- Gives the hand a soft, rounded hold on a steel valve lever.
- Lever: flat strip 18 mm wide and 4 mm thick, square-edged, straight from 55 mm to its end at 123 mm from the pivot. The end corners have a 2 mm radius.
- With the valve open, the strip's underside is 60 mm above the axis of a 33.4 mm pipe. At least 35 mm must stay free for fingers.
- Total reach from the pivot: 140 mm at most.
- Hand force: 108 N in use, 250 N as a shove, sideways on the strip.
- The grip must not slide off.
- Outdoors, wet, sometimes oily; the valve itself may reach 150 °C.
- 20,000 a year, one per lever.

Bare 4 mm strip is hard on the palm when pushed on edge. A PVC cover, moulded with the steel lever as an insert, needs no separate fitting and follows the strip closely.

The wall is 1.2 mm, so the section becomes 20.4 × 6.4 mm. Its long edges are rounded by 1.8 mm, which still leaves about 0.95 mm over the strip's square corners. The cover runs from 61 mm to 124.2 mm, about 63 mm of hold, all on the straight part. That shape opens simply in a mould split across the thickness, and 42 mm stays free above the pipe.

The strip has no hole or barb, so the grip holds by shrinkage and its close fit alone; a pull test has to confirm that. PVC softens well below 150 °C. I rely on the distance from the hot valve, which also needs a test.

The model, in FreeCAD:

```python
"""Grip. Origin: on the pivot's axis, 41.5 mm above the pipe's axis; X runs along the lever, Z up."""

import FreeCAD as App
import Part
from FreeCAD import Vector

HANDLE_T = 4
HANDLE_W = 18
REACH = 123
TIP_R = 2
CRANK_RISE = 18.5
GRIP_START, GRIP_WALL, GRIP_R = 61, 1.2, 1.8  # vinyl, moulded on rather than dipped


def is_level(edge):
    return abs(edge.Vertexes[0].Z - edge.Vertexes[-1].Z) < 1e-6


def beyond_start(edge):
    """Whether the edge leaves the plane where the grip starts."""
    return max(v.X for v in edge.Vertexes) > GRIP_START + 1e-6


def round_tip(bar, radius):
    """Round the two upright edges at the far end."""
    edges = [e for e in bar.Edges if not is_level(e) and beyond_start(e)]
    return bar.makeFillet(radius, edges)


def make_handle():
    """The straight end of the handle, as far as the grip covers it."""
    bar = Part.makeBox(
        REACH - GRIP_START,
        HANDLE_W,
        HANDLE_T,
        Vector(GRIP_START, -HANDLE_W / 2, CRANK_RISE),
    )
    return round_tip(bar, TIP_R)


def grip_outside():
    width = HANDLE_W + 2 * GRIP_WALL
    bar = Part.makeBox(
        REACH + GRIP_WALL - GRIP_START,
        width,
        HANDLE_T + 2 * GRIP_WALL,
        Vector(GRIP_START, -width / 2, CRANK_RISE - GRIP_WALL),
    )
    bar = round_tip(bar, TIP_R + GRIP_WALL)
    rims = [e for e in bar.Edges if is_level(e) and beyond_start(e)]
    return bar.makeFillet(GRIP_R, rims)


result = grip_outside().cut(make_handle())
Part.show(result)
```
